- One of two uprights that carry a tilting camera in the nose of a racing quadcopter; 12,000 a year. One shape should serve left and right.
- Datum: the camera's pivot; x toward the tail, y up.
- Camera holder against the inner face: two M2 threads, one at the pivot and one 10 mm from it. The second swings from straight above to 25° toward the tail and must clamp anywhere between.
- Lower deck: top face at y = -6.7, 2.5 mm thick, with a slot 6.00 x 1.6 mm centred on x = 6.0. The joint must hold by itself during assembly.
- Upper plate: underside at y = 13.3, 1.2 mm thick, with a notch 7.26 mm long centred on x = 5.0.
- A post begins at x = 13.4. A propeller passes 4.8 mm outside the inner face, and the screw heads are 1.1 mm high.
- Load: camera and antenna, 6 g, in knocks of 100 g, so 3 N a side.

This part is a flat profile with every feature cut straight through, so either face can go inward and one piece fits both sides. It is routed from 1.5 mm phenolic laminate. With the 1.1 mm screw heads it takes 2.6 of the 4.8 mm beside the propeller.

The lower screw passes a 2.2 mm hole at the pivot. The upper one runs in an arc slot of 10 mm radius, also 2.2 mm wide. The slot's centre line spans 24.2°, and the screw's 0.1 mm of play at each end makes up the full 25°.

The foot tab is 6.06 mm long for a slot of 6.00, so it presses in and stays put. It stops 0.2 mm short of the deck's underside. The top tab, 7.2 mm long, is just free in its notch, so the upper plate drops on. Round reliefs at the tabs' roots let the shoulders seat. The rear edge ends at x = 11.5, clear of the post. Two openings lie behind the pivot.

CAD program (CadQuery, mm):

```python
"""Side plate. Lies flat: x runs toward the tail from the camera's pivot, y is up."""

from math import cos, radians, sin
import cadquery as cq

M2_CLEAR = 2.2
STRAP_T = 1.0
PACK_H = 12.5
PAD_T = 2.5
DECK_T = 2.5
BELLY = STRAP_T + PACK_H + PAD_T
DECK = BELLY + DECK_T
POST_H = 20.0
ROOF, ROOF_T = DECK + POST_H, 1.2
CHEEK_T, CHEEK_BACK = 1.5, -23.7
FOOT_TAB_L, FOOT_TAB_Y, TOP_TAB_L, TOP_TAB_Y, RELIEF = 6.0, -29.2, 7.2, -30.2, 1.1
TAB_PRESS = 0.06
PIVOT_Y, PIVOT_Z = -35.2, DECK + 6.7
TILT_MAX = 25.0
HOLDER_PITCH = 10.0


def outline(corners):
    """A flat plate from its corners (x, y) or (x, y, radius)."""
    body = cq.Workplane("XY").polyline([c[:2] for c in corners]).close().extrude(CHEEK_T)
    for x, y, radius in [c for c in corners if len(c) > 2 and c[2] > 0]:
        body = body.edges(cq.selectors.NearestToPointSelector((x, y, CHEEK_T / 2))).fillet(radius)
    return body


def polar(radius, angle):
    return radius * cos(radians(angle)), radius * sin(radians(angle))


low, high, back = DECK - PIVOT_Z, ROOF - PIVOT_Z, CHEEK_BACK - PIVOT_Y
foot, top, toe, tab = FOOT_TAB_Y - PIVOT_Y, TOP_TAB_Y - PIVOT_Y, (FOOT_TAB_L + TAB_PRESS) / 2, TOP_TAB_L / 2
edge = [(1.2, low, 0), (foot - toe, low), (foot - toe, low - DECK_T + 0.2, 0.4), (foot + toe, low - DECK_T + 0.2, 0.4), (foot + toe, low), (back, low, 0.3),
        (back, high, 0.3), (top + tab, high), (top + tab, high + ROOF_T, 0.3), (top - tab, high + ROOF_T, 0.3), (top - tab, high),
        (-3.4, high, 2.8), (-3.4, 7.6, 3), (1.8, 4.4, 0.9), (-3.3, 2.4, 3), (-3.3, -2.6, 4)]
roots = [(foot + hand * (toe + RELIEF / 2 - 0.15), low + 0.1) for hand in (1, -1)] + [(top + hand * (tab + RELIEF / 2 - 0.15), high - 0.1) for hand in (1, -1)]

reliefs = cq.Workplane("XY").pushPoints(roots).circle(RELIEF / 2).extrude(CHEEK_T)  # reliefs at the tabs' roots
pivot = cq.Workplane("XY").circle(M2_CLEAR / 2).extrude(CHEEK_T)

start, end = 90 - TILT_MAX + 0.4, 90 - 0.4
middle = (start + end) / 2
inner, outer = HOLDER_PITCH - M2_CLEAR / 2, HOLDER_PITCH + M2_CLEAR / 2
swing = (
    cq.Workplane("XY")
    .moveTo(*polar(inner, start))
    .threePointArc(polar(inner, middle), polar(inner, end))
    .threePointArc(
        (polar(HOLDER_PITCH, end)[0] - M2_CLEAR / 2 * sin(radians(end)),
         polar(HOLDER_PITCH, end)[1] + M2_CLEAR / 2 * cos(radians(end))),
        polar(outer, end),
    )
    .threePointArc(polar(outer, middle), polar(outer, start))
    .threePointArc(
        (polar(HOLDER_PITCH, start)[0] + M2_CLEAR / 2 * sin(radians(start)),
         polar(HOLDER_PITCH, start)[1] - M2_CLEAR / 2 * cos(radians(start))),
        polar(inner, start),
    )
    .close()
    .extrude(CHEEK_T)
)

round_window = cq.Workplane("XY").center(6.4, -2.8).circle(2.6).extrude(CHEEK_T)
window = cq.Workplane("XY").center(5.9, 3.2).rect(5.0, 3.8).extrude(CHEEK_T).edges("|Z").fillet(1.2)

plate = outline(edge).cut(reliefs).cut(pivot).cut(swing).cut(round_window).cut(window)

result = plate
```
